- Keeps dust out where two round leads, 6 mm thick, pass a split opening in an electronics housing.
- Datum: the split plane (y = 0) and the housing's front face (z = 0), midway between the leads. Leads at x ±8.5 mm, along z.
- Around each lead is a chamber, 8 mm across, from z 1.3 to 6.5. In front of it the opening narrows to 6.2 mm.
- The outer half, toward −y, is a loose block whose sides end at y −6.5, in a notch 43.4 mm wide with 2 mm corner radii. Along the joint runs a groove 1 mm wide, from z 5.2 to 6.5, on the notch's floor and up both sides.
- A flat gasket presses on the rear face at z 6.5 and crosses the joint at the notch's two corners. The chambers lie inside it and open rearward into the housing. Outside it, the cover's hard rim lies flat on the same face.
- The seal can be threaded on before the leads get their plugs.
- 0 to 40 °C outside, warmer within; 3,000 a year.

One piece can close three gaps: both leads and the joint around the block. Nitrile is soft enough, and compression moulding suits the number and the small size.

Each lead gets a closed sleeve, 5.2 mm long, with a 6 mm bore. Its outside is 8.5 mm, so the 8 mm chamber squeezes it by 0.25 mm all round. Two ribs inside, 0.15 mm high and 2.2 mm apart, raise the squeeze to 0.4 mm in two narrow bands, which seal better than an even grip and still let the lead slide in.

A strip joins the sleeves and follows the groove up both sides to y = −6.5, well past the place where the flat gasket crosses it. It is 1.25 mm wide for a 1 mm groove.

The whole rear face is moulded flat at z 6.5, which gives the mould its parting plane; the low ribs strip off the core pins. Squeezed rubber keeps its volume, so in place this face swells rearward: the sleeves by up to 1.7 mm, into the free room behind them, and the strip by up to 0.3 mm, into the same room and, at the notch's corners, into the soft gasket.

As drawn, the strip's last 4.5 mm on each side lie under the cover's hard rim. There the rubber overfills the groove by a quarter, cannot rise, and may hold the rim up and rob the gasket of its squeeze. The strip must end at y = −3 instead: that is still 1 mm past the gasket, and the empty groove beyond takes the excess.

The model, in build123d:

```python
"""Lead seal. Two ribbed sleeves grip the leads; the strip that joins them seals the joint around the loose block, to beyond the flat gasket."""

import math
from build123d import *

BASE_T = 6.5
CLAMP_W = 43
CLAMP_Y = -35
CLAMP_SHOULDER = -41.5
CLAMP_R = 2
CLAMP_GAP = 0.2
CABLE_X = 8.5
CABLE_D = 6
CLAMP_SCREW_X = 18
DOWEL_X = 14.4
CHAMBER_D, CHAMBER_AT, REBATE_W, REBATE_AT = 8, 1.3, 1, 5.2  # the lead seal's room
SEAL_SQUEEZE, RIB_H, RIB_W, RIB_PITCH = 0.25, 0.15, 1, 2.2


def tan(degrees):
    return math.tan(math.radians(degrees))


def in_line(pitch, count):
    return [pitch * (k - (count - 1) / 2) for k in range(count)]


CABLES, CLAMP_SCREWS, DOWELS = (in_line(2 * x, 2) for x in (CABLE_X, CLAMP_SCREW_X, DOWEL_X))
CLAMP_STEP = CLAMP_SHOULDER - CLAMP_Y


def eased(points):
    """A closed outline with its corners chamfered or rounded: (r, z, radius of the arc that ends there, + turning left, or 0)."""
    path = []
    for before, (r, z, *size), after in zip(points[-1:] + points[:-1], points, points[1:] + points[:1]):
        if not size:
            path.append((r, z, 0))
            continue
        corner = Vector(r, z)
        back, on = (Vector(*before[:2]) - corner).normalized(), (Vector(*after[:2]) - corner).normalized()
        leg = size[0] if size[0] > 0 else -size[0] / tan(back.get_angle(on) / 2)
        start, end = corner + back * leg, corner + on * leg
        path += [(start.X, start.Y, 0), (end.X, end.Y, math.copysign(min(size[0], 0), on.cross(back).Z))]
    return path


def section(points, plane=Plane.XZ):
    """A sketch through such corners: half of a round piece, unless another plane is named."""
    path = eased(list(points))
    with BuildSketch(plane) as half:
        with BuildLine():
            for (*start, _), (*end, radius) in zip(path[-1:] + path[:-1], path):
                if math.dist(start, end) > 1e-6:
                    RadiusArc(tuple(start), tuple(end), -radius) if radius else Line(tuple(start), tuple(end))
        make_face()
    return half.sketch


def clamp_seat(less=0):
    """The housing's notch for the loose block (the clamp), from the middle of its floor outward, to -y; `less` draws it in."""
    with BuildSketch() as seat:
        with Locations((0, -less)):
            RectangleRounded(CLAMP_W + 2 * (CLAMP_GAP - less), CLAMP_W, CLAMP_R - less, align=(Align.CENTER, Align.MAX))
    return seat.sketch


bore, outside = CABLE_D / 2, CHAMBER_D / 2 + SEAL_SQUEEZE
ribs = [(bore - h, (CHAMBER_AT + BASE_T) / 2 + z + dz) for z in in_line(RIB_PITCH, 2) for h, dz in zip((0, RIB_H, RIB_H, 0), in_line(RIB_W / 3, 4))]
with BuildPart() as sleeve:
    revolve(section([(bore, BASE_T), (outside, BASE_T), (outside, CHAMBER_AT), (bore, CHAMBER_AT), *ribs]), Axis.Z)
with BuildPart() as seal:
    with BuildSketch(Plane.XY.offset(REBATE_AT)):
        add(clamp_seat())
        add(clamp_seat(REBATE_W + SEAL_SQUEEZE), mode=Mode.SUBTRACT)
        Rectangle(2 * CLAMP_W, -2 * CLAMP_STEP, mode=Mode.INTERSECT)
        with Locations(*[(x, 0) for x in CABLES]):
            Circle(CHAMBER_D / 2, mode=Mode.SUBTRACT)
    extrude(amount=BASE_T - REBATE_AT)
    with Locations(*[(x, 0) for x in CABLES]):
        add(sleeve.part)

result = seal.part
```
